Inside a robot's elbow, a belt pulley at the back has to drive a reducer at the front, and the wrist's cables run through the middle of it all. Please design the shaft that joins them.

Zero is the reducer's input face: 54 mm across, with a 36 mm bore and six M4 threads on a 45 circle. A ball bearing, 35 x 47 x 7, sits from 141.5 to 148.5 mm. Its outer ring floats, so the shaft must hold the inner ring both ways. The pulley occupies 157.5 to 178.5; its bore is 35, with a 4 mm keyway cut to 20.3 mm from the axis, for a key 4 high and 10 long. A fixed guard tube, 44 mm inside, surrounds the shaft from 11.5 to 139.5. A 26 mm cable sleeve passes through at a different speed, and its end bush is 29 across, with a 34 mm head that begins at 179.5. Torque peaks at 6 N m, at 3,000 rpm. 400 a year, greased and enclosed.

The torque is small. The bore and the bearing decide the shaft: the 29 mm bush calls for a 30 mm bore, and the bearing allows 35 mm outside, which leaves a 2.5 mm wall. At 6 N m the shear stress in that wall is under 2 MPa, and about 4 MPa where the key's seat thins it to 1 mm. C45 is turned in one piece, so the journal runs true to the spigot, and then blackened.

A 35.96 mm spigot centres it in the reducer, and a flange 54 × 5 mm takes six M4 screws. The body is 37 mm, which clears the guard by 3.5 mm all round and gives the bearing a shoulder. The journal is 35.01 mm for a light press. Behind it the shaft drops to 34.98, so the pulley slides on by hand, and the bearing does as far as its journal.

A snap ring holds the bearing from behind. Its groove is only 0.55 mm deep and leaves 1.95 mm of wall. The key is sunk 1.5 mm, less than usual, because just 1 mm then remains over the bore.

The part in CadQuery (millimetres):

```python
"""Roll shaft."""

import cadquery as cq

LEAD_IN = 0.5
PILOT_PLAY = 0.04
JOURNAL_PRESS, SLIP = 0.01, 0.02  # k5, on a shaft under a bearing; the play of what is pushed on by hand
CLEAR = {3: 3.4, 4: 4.5, 5: 5.5, 6: 6.6, 8: 9, 10: 11, 12: 13.5, 16: 18}

BELT_W = 9
ELBOW_BACK = -34
ROLL_SEAT = -224
ROLL_BEARING = (35, 47, 7)
ROLL_INPUT_END, ROLL_INPUT_FLANGE, ROLL_INPUT_BORE, ROLL_SHAFT_BOLTS_D = 41.5, 54, 36, 45
ROLL_SHAFT_X = ROLL_SEAT + ROLL_INPUT_END
PULLEY_START, PULLEY_FLANGE, PULLEY_FACE, PULLEY_HUB = 9, 1, BELT_W + 2, 8  # from ELBOW_BACK, the back of the elbow's housing; then its lengths
PULLEY_L = 2 * PULLEY_FLANGE + PULLEY_FACE + PULLEY_HUB
KEY_WIDTH, KEY_LENGTH, KEY_DEPTH = 4, 10, 1.5  # a key to DIN 6885 A, sunk by depth in the shaft, on +x
PULLEY_KEY_AT = 6
ROLL_SHAFT_BEARING = ELBOW_BACK - ROLL_BEARING[2] - ROLL_SHAFT_X
ROLL_SHAFT_L = ELBOW_BACK + PULLEY_START + PULLEY_L - ROLL_SHAFT_X
ROLL_JOURNAL_R, ROLL_SEAT_R, ROLL_JOURNAL_END = (ROLL_BEARING[0] + JOURNAL_PRESS) / 2, (ROLL_BEARING[0] - SLIP) / 2, ROLL_SHAFT_BEARING + ROLL_BEARING[2]
PILOT_R, FLANGE_R = (ROLL_INPUT_BORE - PILOT_PLAY) / 2, ROLL_INPUT_FLANGE / 2
ROLL_SHAFT_SECTION = [
    (15, -3),
    (PILOT_R - LEAD_IN, -3),
    (PILOT_R, -3 + LEAD_IN),
    (PILOT_R, 0),
    (FLANGE_R - LEAD_IN, 0),
    (FLANGE_R, LEAD_IN),
    (FLANGE_R, 5 - LEAD_IN),
    (FLANGE_R - LEAD_IN, 5),
    (18.5, 5),
    (18.5, ROLL_SHAFT_BEARING),
    (ROLL_JOURNAL_R, ROLL_SHAFT_BEARING),
    (ROLL_JOURNAL_R, ROLL_JOURNAL_END + 3),
    (ROLL_SEAT_R, ROLL_JOURNAL_END + 5),
    (ROLL_SEAT_R, ROLL_SHAFT_L - LEAD_IN),
    (ROLL_SEAT_R - LEAD_IN, ROLL_SHAFT_L),
    (15, ROLL_SHAFT_L),
]
SNAP_GROOVE = (33.9, 1.6)

shaft = cq.Workplane("XZ").polyline(ROLL_SHAFT_SECTION).close().revolve(360, (0, 0), (0, 1))

bolt_holes = (
    cq.Workplane("XY")
    .polarArray(ROLL_SHAFT_BOLTS_D / 2, 0, 360, 6)
    .circle(CLEAR[4] / 2)
    .extrude(5)
)

keyseat = (
    cq.Workplane("YZ", origin=(ROLL_BEARING[0] / 2 - KEY_DEPTH, 0, ROLL_SHAFT_L - PULLEY_KEY_AT))
    .slot2D(KEY_LENGTH, KEY_WIDTH, 90)
    .extrude(KEY_DEPTH + 0.1)
)

snap_groove = (
    cq.Workplane("XY", origin=(0, 0, ROLL_JOURNAL_END))
    .circle(ROLL_BEARING[0])
    .circle(SNAP_GROOVE[0] / 2)
    .extrude(SNAP_GROOVE[1])
)

result = shaft.cut(bolt_holes).cut(keyseat).cut(snap_groove)
```
